Six doors of an outdoor switchgear cabinet are each held open by a sliding stay. We need the fixed point on the frame that the stay slides along, one design for all six.

- The stay is a strip 22 mm wide and 3 mm thick. It slides on an M6 shoulder screw whose axis is 22 mm behind the frame's front face.
- The strip's plane lies 10 mm from the door jamb.
- Two of the jambs are flat steel, 70 mm deep. The other four offer only the edge of a 6 mm flange, flush with the frame's front face.
- Nothing may stand in front of that face, where the doors close.
- Worst load: a gust of 240 Pa on the largest open door, 0.56 m², pulls the stay with about 620 N (135 N × 374/81), mostly along the jamb, with 240 N across it.
- Rain and condensation reach it when a door is open.
- Yearly need: 1,200.

A small plate welded to the jamb is enough, because the stay pulls in the plate's own plane. I cut it by laser from 10 mm S235, which welds to the frame and is painted with it.

The thickness equals the distance from jamb to stay, so the strip slides directly on the plate and needs no spacer. It also holds all 6 mm of the M6 screw's thread. The thread goes right through and the plate is symmetrical about it, so the same piece fits left and right.

The plate is 50 mm long and 34 mm deep, with its front edge flush with the frame. The hole lies 22 mm back and has 9 mm of plate behind it. The rear corners are rounded to 10 mm.

On the four narrow jambs only a 6 mm edge can be welded. The gust twists that joint with 620 N × 19 mm = 12 N m. Over 50 × 6 mm, a thin rectangle, this is about 21 MPa of shear (12 N m × 3.2/(50 mm × (6 mm)²)), which S235 carries easily. The pull across the jamb adds about 9 MPa of bending (240 N × 11.5 mm/300 mm³).

The model, in OpenSCAD:

```openscad
// Stay lug.

$fn = 96;

STAY_DEPTH = -22;
STAY_LUG = [50, 34];
STAY_LUG_T = 10;
CORNER_R = 10;
BORE_D = 6;
eps = 0.01;

half = STAY_LUG[0] / 2;
reach = STAY_LUG[1];

module outline() {
    hull() {
        translate([-half, -CORNER_R])
            square([2 * half, CORNER_R]);
        for (x = [-half + CORNER_R, half - CORNER_R])
            translate([x, -reach + CORNER_R])
                circle(r = CORNER_R);
    }
}

module bore(diameter, start, end, at = [0, 0]) {
    translate([at[0], at[1], start - eps])
        cylinder(d = diameter, h = end - start + 2 * eps);
}

difference() {
    translate([0, 0, -STAY_LUG_T])
        linear_extrude(STAY_LUG_T)
            outline();
    bore(BORE_D, -STAY_LUG_T, 0, [0, STAY_DEPTH]);
}
```
